In a patrol robot, an aluminium beam ties the tops of two steering housings together. Each end of the beam needs a fixed point in a corner of the welded steel frame. This part is that point.

Datum: the corner where the girder's face meets the side wall, at the frame floor's upper face.
- The beam's underside is 80 mm above the floor. Its end is 6 mm thick, with a 6.6 mm hole 12 mm from the wall and 15 mm from the girder. It lies on this part and reaches to 1 mm from the wall and 5 mm from the girder.
- The girder is 3 mm steel. It has a slot 8.4 mm wide, centred 12 mm from the wall, from 74 to 80.3 mm high.
- A steering housing of 37 mm radius stands with its axis 40 mm from the wall and 65 mm from the girder.
- The beam is screwed down from above; nothing can be held from below.
- Horizontal load at the hole: 820 N in any direction.
- 240 a year.

The screw needs a thread that is part of the frame, so I make a small plate of S235 that welds to both girder and wall. Laser cutting and one tapped M6 hole are all it takes.

At 6 mm thick, the plate gives the screw a full thread without a nut. If friction did nothing, 820 N on the M6 thread's 20 mm² would be 41 MPa.

The plate is 24 mm wide, so it touches the wall with the hole in its middle. It is 26 mm long, which leaves 8 mm of metal beyond the hole and about 5 mm to the steering housing.

An 8 × 3 mm tab enters the girder's slot and rests on its lower edge. That puts the upper face 80 mm above the floor before welding, so the welder needs no height gauge. Both welds go on the underside: the beam's end comes within 1 mm of the wall, and a fillet on top would hold it up.

CAD program (CadQuery, mm):

```python
"""Bridge lug. x = 0 is the hole's axis, 12 mm from the side wall; y = 0 is the girder's face; z = 0 is the underside, 74 mm above the frame floor."""

import cadquery as cq

THICK = 3
BRIDGE_T = 6
STAY = (238, 145)
LUG_TAB = 8
BODY_X = 253
GIRDER_Y = 130

half = BODY_X - THICK - STAY[0]
hole_y = STAY[1] - GIRDER_Y

tab = cq.Workplane("XY", origin=(0, -THICK, 0)).box(
    LUG_TAB, THICK, BRIDGE_T, centered=(True, False, False)
)
lug = (
    cq.Workplane("XY")
    .box(2 * half, hole_y + 11, BRIDGE_T, centered=(True, False, False))
    .union(tab)
    .faces(">Z")
    .workplane(origin=(0, hole_y, BRIDGE_T))
    .hole(6)
)

result = lug
```
